Background: this is the end of the cloth on the ring finger of an air-powered training glove. It carries the end of the finger's bellows on top and a fingertip pocket underneath. Positions are from the middle of the last bellows seat, forward toward the fingertip.

- The cloth arrives from behind, 30 mm wide, at 15.7 mm behind the datum, and runs on without a seam.
- The seat is 14 mm wide and 8 mm long, tacked on top. Its cap is 17 mm wide and reaches 6.5 mm forward.
- The pocket's walls meet the cloth 9 mm from the middle line, and close in a half circle of 9 mm radius about a point 3.5 mm behind the datum.
- The last joint bends by 37 degrees, about a line 8 mm under the cloth, with 13.1 mm free between the tacks.
- The cloth may reach 14 mm forward at most.
- 20,000 a year.

The seat and the pocket's seam give this end its shape. The seat is tacked on first, and the zipper foot needs the seam 2 mm clear of it. A half circle about the same centre as the pocket's end would leave the seam at 9 mm from that centre, where the seat's rounded front corners reach 9.9 mm: 0.9 mm over the seam. So I run the sides straight to 4 mm forward of the seat's middle, then turn them with 9 mm corners into a straight end at 13 mm. That is inside the 14 mm allowed and 6.5 mm past the cap.

I ask the pocket's designer to end the pocket 6 mm inside this outline: straight across at 7 mm forward, with 3 mm corners, in place of its half circle. The seam then runs 2 mm clear of the seat's sides and 3 mm clear of its front, and 6 mm of seam allowance runs all the way round.

Behind the corners the sides run straight for 19.7 mm, at the 30 mm width of the cloth that arrives. The whole length is 28.7 mm.

The material is 2 mm foam rubber faced with stretch jersey, whose knit locks at 45%. A bend of 37 degrees lengthens its middle by 0.65 x 9 = 5.8 mm, or 44% of the free 13.1 mm. It just reaches the full bend.

A steel-rule die cuts this end in one stroke with the panel that it belongs to. The seat is tacked through solid cloth, so no holes are cut.

The part in CadQuery (millimetres):

```python
"""Ring tip. The origin is midway between the last two seats, 7.85 behind the middle of the last one; Y points to the fingertip, and the cloth's outer face is at z = 0."""

import cadquery as cq

FABRIC = 2
STRIP_HALF = 15  # on a digit: a zipper foot sews the pocket on 2 clear of the seats' sides; the strip lies flat here, and its edges don't droop
LONG_TIP = 15.7

beyond = 13  # at a tip: fabric past the middle of the cap's seat
flat = 12  # at a tip: the straight part of its end, between two round corners; squarer, so that the pocket's seam passes clear of the seat's front corners

radius = STRIP_HALF - flat / 2  # of each corner

result = (
    cq.Workplane("XY", origin=(0, -LONG_TIP / 2, -FABRIC))
    .box(2 * STRIP_HALF, LONG_TIP + beyond, FABRIC, centered=(True, False, False))
    .edges("|Z and >Y")
    .fillet(radius)
)
```
